This is the point a compass needle turns on. Datum: the top of the bowl's floor, on the bowl's axis. The floor is 2.3 mm thick brass with a 2.0 mm hole. The needle weighs about 0.6 g and rests on you through a sapphire jewel, whose hollow cone is 90° wide; the contact must be 6.5 mm above the floor. The jewel sits in a brass cap, whose 2.05 mm bore runs on down around you to 1.9 mm below the contact. The needle reaches 16.5 mm each way, its underside 1.6 below the contact, over a card whose top is 3.4 below the contact. The needle must turn with next to no friction and be free to rock 10° each way.

A lifting sleeve with a 1.3 mm bore slides on the same part, its lower end between 1.4 and 2.5 above the floor. Under it a leaf with a 2 mm eye lies 1.2 above the floor. Nothing may stick out below the floor. The point has to keep its shape for years. 1,500 a year.

A sharp point on sapphire soon goes blunt if it is soft, so this is 420 stainless, hardened to 52 HRC. It is turned point out and lapped last, to a ball 0.1 mm across that keeps friction close to the axis.

The tip tapers over 1.5 mm, at about 21° to the axis. The jewel's cone stands at 45°, which leaves some 24° between them. The cap touches sooner: the lower edge of its bore, 1.03 from the axis and 1.9 below the contact, meets the stem when the needle has rocked about 12°. So the pivot leaves room for the 10° asked, with 2° to spare. Lengthwise the need is still missed: the needle's tip strikes the card at about 6°, as 16.5 sin 6.3° + 1.6 cos 6.3° = 3.4. The pivot can stay, but the needle must be cut back to 10 each way and balanced anew: 10 sin 10° + 1.6 cos 10° = 3.3, which just clears the card. Its tips then stop short of the card's degrees.

Below the taper, a plain 1.2 mm stem guides the sleeve with 0.1 of play. A collar 3.2 across and 0.9 high sits on the floor and sets the point's height. It stays 0.3 under the leaf.

The knurled shank is 2.08 across for a press fit in the 2.0 hole. It is 2.0 long, ending 0.3 inside the floor.

The model, in FreeCAD:

```python
"""Pivot."""

import math

import FreeCAD as App
import Part
from FreeCAD import Vector

TIGHT = 0.08
EDGE = 0.3  # chamfer of turned pieces
FLOOR_T = 2.3
PIVOT_SHANK, PIVOT_COLLAR, PIVOT_COLLAR_H, PIVOT_STEM = 2, 3.2, 0.9, 1.2  # knurled shank
POINT_L, POINT_D = 1.5, 0.1  # the point ends in a ball
JEWEL_H = 1.2
VEE_DEPTH = 0.8
NEEDLE_Z = 7.2
NEEDLE_T = 0.5
CAP_H = 1.8
CAP_LIP = 0.3
CAP_TOP = NEEDLE_Z + NEEDLE_T + CAP_H
JEWEL_Z = CAP_TOP - CAP_LIP - JEWEL_H
PIVOT_H = JEWEL_Z + VEE_DEPTH - FLOOR_T

shank, end, ball = PIVOT_SHANK + TIGHT, EDGE - FLOOR_T, PIVOT_H - POINT_D / 2
profile = [(0, end), (shank - EDGE, end), (shank, end + EDGE), (shank, 0), (PIVOT_COLLAR, 0), (PIVOT_COLLAR, PIVOT_COLLAR_H),
           (PIVOT_STEM, PIVOT_COLLAR_H), (PIVOT_STEM, PIVOT_H - POINT_L), (POINT_D, ball)]  # (diameter, z)
mid = POINT_D / 2 * math.sqrt(0.5)

points = [Vector(d / 2, 0, z) for d, z in profile]
tip = Vector(0, 0, PIVOT_H)
outline = Part.makePolygon(points).Edges
outline.append(Part.Arc(points[-1], Vector(mid, 0, ball + mid), tip).toShape())
outline.append(Part.LineSegment(tip, points[0]).toShape())
pivot = Part.Face(Part.Wire(outline)).revolve(Vector(0, 0, 0), Vector(0, 0, 1), 360)

result = pivot
Part.show(result)
```
